Below the side panels of an indoor transport vehicle a gap stays open to the floor. Feet and loose wrapping must be kept away from the wheels behind it.

- Lengths run from the front of the body, heights from the floor.
- Side panel: lower edge at height 100, 2 mm thick.
- Frame side behind it: flat, from height 60 up, with M6 threads at height 80, every 390 from 120 to 2,070.
- Bumpers end at 70 in front and begin again at 2,115 at the rear.
- The vehicle crosses charging plates 20 high and floor dips of 7 mm.
- If it touches a shoe or the floor it must give way and come back unharmed. Some oil may drip on it.
- One hangs at each side: 80 a year.

Something that yields to a shoe and recovers is a rubber strip. I choose NBR because of the oil, 3 mm thick, so that it hangs straight from the frame's lower edge and still bends easily.

That keeps out loose wrapping, but not a foot: about 3 N across a shoe 100 wide bend the free 30 below the frame in by 20, and the shoe can then slide on toward the wheels. So I ask the frame's designer for a steel bar at each side, 25 high and 8 thick, welded along the frame's underside 20 behind the strip, from 72 to 2,113. The bar ends at height 35 and stops the shoe, while the strip can still give way by 20. It ends 5 above the strip's edge, so that a bump in the floor meets rubber before steel. The frame still lacks this bar, and without it feet aren't kept out. The strip needs no other shape or holes for it.

Its lower edge is 30 above the floor. That clears the charging plates by 10, and by 3 even if the wheels stand in a 7 mm dip. The upper edge is at 99, 1 below the panel, so the panel comes off without touching the skirt. Lengthwise it runs from 72 to 2,113, 2 short of each bumper.

Six holes of 6.6 match the frame's threads. The strip is flat and the same on both faces, so one shape fits both sides of the vehicle. A laser cuts it from sheet, holes included, and no die has to be paid for.

The model, in build123d:

```python
"""Skirt."""

from build123d import *

LENGTH = 2160
PANEL_LOW = 100
PANEL_GAP = 2
SKIRT_LOW, SKIRT_T, SKIRT_SCREW_Z = 30, 3, 80
SKIRT_SCREW_Y = [120 + 390 * k for k in range(6)]
BUMPER = {"front": (192, 58, 120, 70), "rear": (135, 15, 85, 45)}
CLEAR = {3: 3.4, 4: 4.5, 5: 5.5, 6: 6.6, 8: 9, 10: 11, 12: 13.5}
RIGHT = (1, 0, 0)
BACK = (0, 1, 0)
UP = (0, 0, 1)
HANGING = (Align.CENTER, Align.CENTER, Align.MAX)


def at(x=0, y=0, z=0, way=UP, across=None, turn=0):
    """A place whose z axis points along way."""
    across = across or (BACK if abs(way[0]) > 0.9 else RIGHT)
    return Plane((x, y, z), x_dir=across, z_dir=way).location * Rot(0, 0, turn)


def drill(points, way, diameter, depth):
    """Holes into the face that looks along way."""
    with Locations(*[at(*point, way) for point in points]):
        Cylinder(diameter / 2, depth, align=HANGING, mode=Mode.SUBTRACT)


def brick(xs, ys, zs, mode=Mode.ADD):
    with Locations((min(xs), min(ys), min(zs))):
        Box(abs(xs[1] - xs[0]), abs(ys[1] - ys[0]), abs(zs[1] - zs[0]), align=Align.MIN, mode=mode)


with BuildPart() as skirt:
    brick((-SKIRT_T / 2, SKIRT_T / 2), (BUMPER["front"][3] + PANEL_GAP, LENGTH - BUMPER["rear"][3] - PANEL_GAP), (SKIRT_LOW, PANEL_LOW - 1))
    drill([(SKIRT_T / 2, y, SKIRT_SCREW_Z) for y in SKIRT_SCREW_Y], RIGHT, CLEAR[6], SKIRT_T)

result = skirt.part
```
